Seven of these cross the welded base of a sheet router, 840 a year. They carry its table, and at their ends the bars to which the gantry's rails are screwed.

Measured from the bearer's middle:
- It lies on two side beams, 80 mm wide, centred at 600 mm on either side, and is welded to them.
- Upright steel bars, 80 mm high, are welded across its ends. Their inner faces stand 1,321 mm apart, and their tops are level with its own.
- A flat aluminium bar, 60 mm wide and 20 mm thick, lies along the top. One countersunk M6 x 30 screw holds it at 455 mm on either side. There is no access from below.
- Table and sheets put 670 N on it, evenly spread. The gantry can hang 1.2 kN on one end, 160 mm outside the beam's outer face.
- Height available: 120 mm from the top of the side beams to the table's planks. The aluminium bar takes 20 mm of it, which leaves 100 mm for the bearer.

This is a beam on two supports with a short, loaded overhang. Box section 50 x 100 mm with a 6 mm wall, standing upright, sags about 0.04 mm under the spread load over 1,200 mm. The gantry's 1.2 kN x 160 mm = 192 N·m stresses it to 192,000 / 36,800 = 5 MPa, so stiffness, not strength, is what the height buys.

It is sawn from S235, because it is welded below and at both ends. The cut length of 1,321 mm sets the distance between the end bars, so both cuts must be square. At 100 mm high, it gives the 80 mm bars a full-height face to weld to.

The two M6 holes are tapped straight through the upper wall. Six millimetres of steel is one screw diameter of thread, enough to hold a bar that only lies there, and no nut has to be reached inside a closed tube.

CAD program (FreeCAD, mm):

```python
"""Bearer."""

import FreeCAD as App
import Part
from FreeCAD import Vector

TUBE_WALL = 6
TUBE_R = 10
BEARER_W = 50
BEARER_H = 100
PAD_Y = 680
PAD_T = 19.5
SLEEPER_SCREW_Y = 455
EZ = Vector(0, 0, 1)


def about(size, middle=0):
    return middle - size / 2, middle + size / 2


def drill(piece, mouths, way, m, depth):
    """Cuts a set of holes; threads are plain, at their major diameter."""
    return piece.cut([Part.makeCylinder(m / 2, depth, mouth, way) for mouth in mouths])


def rounded_bar(w, h, length, r):
    """A length of bar with rounded corners: along x, centred on the origin."""
    bar = Part.makeBox(length, w, h, Vector(-length / 2, -w / 2, -h / 2))
    return bar.makeFillet(r, [e for e in bar.Edges if e.BoundBox.XLength > length / 2])


length = 2 * (PAD_Y - PAD_T)
outside = rounded_bar(BEARER_W, BEARER_H, length, TUBE_R)
inside = rounded_bar(BEARER_W - 2 * TUBE_WALL, BEARER_H - 2 * TUBE_WALL, length, TUBE_R - TUBE_WALL)
bar = outside.cut(inside)

mouths = [Vector(x, 0, BEARER_H / 2) for x in about(2 * SLEEPER_SCREW_Y)]
result = drill(bar, mouths, -EZ, 6, TUBE_WALL)
Part.show(result)
```
